Crashed quadcopters have to be found in long grass. Each arm end therefore gets a bright yellow mark on its upper face, bonded on before the motor is fitted.

- Datum: motor axis, on the arm's upper face.
- The flat land beyond the motor reaches out to a radius of 18 mm. It is at least 8.4 mm wide to each side of the arm's middle line.
- The motor's feet reach out to a radius of 10.5 mm.
- The motor's turning case has a radius of 13.4 mm, and its lower edge runs 4.4 mm above the face.
- No load but propeller wash, and scuffs from grass and gates.
- It is thrown away with a broken arm, so it must cost next to nothing.
- 800 a year.

A mark that carries no load can be film: PET, 0.25 mm thick, yellow right through, so that a scuff does not remove the colour. It leaves more than 4 mm under the turning case.

The shape is a piece of a ring round the motor axis, from 12.6 to 16.2 mm radius and 59 degrees long. Its inner edge stays 2.1 mm clear of the motor's feet. Its outer edge stops 1.8 mm inside the land's edge, where a gate pole would otherwise catch the film. At that length its ends lie 8 mm from the arm's middle line, still on the land. Seen from above, the case hides only the innermost 0.8 mm.

One laser cut makes it, without a die. The corners are rounded to 0.5 mm, because sharp ones peel first.

The model, in build123d:

```python
"""Guard insert."""

from build123d import *

INSERT_R = (12.6, 16.2)
INSERT_ANGLE = 59
INSERT_T = 0.25

inner, outer = INSERT_R
with BuildPart() as insert:
    with BuildSketch(Plane.XZ):
        with Locations((inner, 0)):
            Rectangle(outer - inner, INSERT_T, align=Align.MIN)
    revolve(axis=Axis.Z, revolution_arc=INSERT_ANGLE)
    fillet(insert.edges().filter_by(Axis.Z), 0.5)

result = insert.part
```
